One side of a robot's shoulder fork. It goes on last, from the side, once the upper arm is in place. Datum: the joint's axis where it crosses the arm's middle plane; x forward, z up, y outward.
- Shoulder casting: upright face at y = 57, ledge at z = −141, turntable Ø188 below. M5 threads at (−54, −132), (62, −131) and (62, −112); a Ø4 dowel at (−44, −134).
- Bearing sleeve on the axis: pilot Ø80 × 10, flange Ø100 seated at y = 67, six M4 on Ø90.
- The upper arm swings past at y = 55.
- A cable bundle of Ø13 passes at (−23, −122) and runs up outside to the sleeve.
- Cover at y = 84: R81 round the axis, R38 round (±20, −101); six M4 at (±47, 57), (±65, −35), (±39, −113).
- Load across the axis: half of 24 kg, times 2.5 in a hard stop, 300 N. The bearing opposite takes the tilting.
- 60 a year, painted surroundings.

The piece is a wall with a rim: the wall carries the sleeve, the rim carries the cover, and the cables lie between. That is a tray, and at 60 a year I sand cast it in A356 round one core. Milled from a 27 mm slab it would be mostly chips.

The tray's floor is 12 thick, spot-faced to 10 round the sleeve; the rim is 6, with bosses tied to it for the cover's screws. Outside faces have 1° of draft, and ledge, cover face and inner face are machined. The inner face is cast with 2 mm of stock and milled back to y = 57, since it bolts against the shoulder and squares the sleeve: left as cast, 0.3 mm of unevenness over the foot's 40 mm would lean the wall 0.9 mm at the axis, where the arm passes 2 mm away. At the narrow part, 116 wide, 300 N × 101 mm gives about 1 N/mm², so casting practice sets the walls.

The foot widens to take three M5 screws, sunk from outside to leave 6 mm under their heads. The ledge carries weight and the dowel fixes the position, so the bore returns to its place after service. A cored Ø21 hole passes the cables.

CAD program (CadQuery, mm):

```python
"""Shoulder cheek. Outward is -Y here: the cheek lies between y = -57 and y = -84."""

import math
import cadquery as cq

PITCH = {4: 0.7}
CLEARANCE = {5: 5.5}
COUNTERBORE = {5: 9.5}
LEAD_IN = 0.5
STOCK = 2  # on the machined faces of castings
DRAFT = 1
PILOT, FLANGE, CIRCLE, COUNT, SCREW = 80, 100, 90, 6, 4  # the J2 support
TURNTABLE_RADIUS = 94
LEDGE = -141
KEYHOLE = [(0, 0, 81), (-20, -101, 38), (20, -101, 38)]
CHEEK_IN = 57
CHEEK_FLOOR = 67
CHEEK_OUT = 84
CHEEK_ROOT = [(-70, LEDGE - STOCK), (70, LEDGE - STOCK), (70, -100), (55, -85), (-50, -100), (-70, -129)]
SHOULDER_SCREWS = [(side * x, z) for x, z in ((47, 57), (65, -35), (39, -113)) for side in (-1, 1)]
CHEEK_SCREWS, CHEEK_DOWEL = [(-54, -132), (62, -131), (62, -112)], [(-44, -134)]
CHEEK_CABLE_HOLE = (-23, -122)
RIM = 6
BOSS = 11
TIE = 25  # from a cover screw out through the rim


def facing_out(y):
    """A workplane at y = -y that looks outward; its coordinates are x and z."""
    return cq.Workplane("XZ", origin=(0, -y, 0))


def normals(circles):
    """The outward angle of each straight side, from one circle to the next."""
    return [
        math.atan2(vb - va, ub - ua) - math.acos((ra - rb) / math.hypot(ub - ua, vb - va))
        for (ua, va, ra), (ub, vb, rb) in zip(circles, circles[1:] + circles[:1])
    ]


def taut(plane, circles, inset=0):
    """The outline drawn taut round circles (u, v, radius), anticlockwise."""
    angles = normals(circles)

    def point(k, angle):
        u, v, r = circles[k % len(circles)]
        return u + (r - inset) * math.cos(angle), v + (r - inset) * math.sin(angle)

    wire = plane.moveTo(*point(0, angles[-1]))
    for k, out in enumerate(angles):
        into = angles[k - 1]
        middle = into + (out - into) % (2 * math.pi) / 2
        wire = wire.threePointArc(point(k, middle), point(k, out)).lineTo(*point(k + 1, out))
    return wire.close()


# The cheek's outside as cast, with stock on the ledge, the cover face and the inner face
cast_depth = CHEEK_OUT - CHEEK_IN + 2 * STOCK
skin = (
    facing_out(CHEEK_IN - STOCK)
    .polyline(CHEEK_ROOT)
    .close()
    .extrude(cast_depth, taper=DRAFT)
    .intersect(cq.Workplane("XY", origin=(0, 0, -200)).circle(TURNTABLE_RADIUS).extrude(200))
    .union(taut(facing_out(CHEEK_IN - STOCK), KEYHOLE).extrude(cast_depth, taper=DRAFT))
)

# The hollow inside a rim, less the bosses of the cover screws, each tied to the rim
tray_floor = CHEEK_FLOOR + STOCK
tray_depth = CHEEK_OUT + 1 - CHEEK_FLOOR
tray = taut(facing_out(tray_floor), KEYHOLE, RIM).extrude(tray_depth)
tie_angles = [math.atan2(57, 47), normals(KEYHOLE)[-1], math.atan2(-113 + 101, 39 - 20)]
for (x, z), angle in zip(SHOULDER_SCREWS[1::2], tie_angles):
    boss = (
        facing_out(tray_floor)
        .center(x + TIE / 2 * math.cos(angle), z + TIE / 2 * math.sin(angle))
        .slot2D(TIE + BOSS, BOSS, math.degrees(angle))
        .extrude(tray_depth)
    )
    tray = tray.cut(boss).cut(boss.mirror("YZ"))

openings_start = CHEEK_IN - STOCK - 1
openings_depth = CHEEK_FLOOR + 3 - openings_start
bore = facing_out(openings_start).circle((PILOT - 5) / 2).extrude(openings_depth)
cable_hole = facing_out(openings_start).pushPoints([CHEEK_CABLE_HOLE]).circle(21 / 2).extrude(openings_depth)

# mills cover face, inner face and ledge
milled = (
    cq.Workplane("XY")
    .box(200, CHEEK_OUT - CHEEK_IN, 100 - LEDGE, centered=(True, False, False))
    .translate((0, -CHEEK_OUT, LEDGE))
)
part = skin.cut(tray).cut(bore).cut(cable_hole).intersect(milled)

# A spot face and the pilot for a bearing sleeve
part = part.copyWorkplane(facing_out(tray_floor)).pushPoints([(0, 0)]).hole(FLANGE + 1, STOCK)
part = (
    part.copyWorkplane(facing_out(CHEEK_FLOOR))
    .pushPoints([(0, 0)])
    .cskHole(PILOT, PILOT + 2 * LEAD_IN, 90)
)
part = (
    part.copyWorkplane(facing_out(CHEEK_FLOOR))
    .polarArray(CIRCLE / 2, 180 / COUNT, 360, COUNT)
    .hole(SCREW, CHEEK_FLOOR - CHEEK_IN)
)

# Tapped holes of the cover screws
part = part.copyWorkplane(facing_out(CHEEK_OUT)).pushPoints(SHOULDER_SCREWS).hole(4, 10)
part = (
    part.copyWorkplane(facing_out(CHEEK_OUT))
    .pushPoints(SHOULDER_SCREWS)
    .hole(4 - PITCH[4], 10 + 2 * PITCH[4])
)

# Counterbored screws and the dowel
part = (
    part.copyWorkplane(facing_out(CHEEK_OUT))
    .pushPoints(CHEEK_SCREWS)
    .cboreHole(CLEARANCE[5], COUNTERBORE[5], CHEEK_OUT - CHEEK_IN - 6)
)
part = part.cut(facing_out(CHEEK_IN).pushPoints(CHEEK_DOWEL).circle(4 / 2).extrude(7))

result = part
```
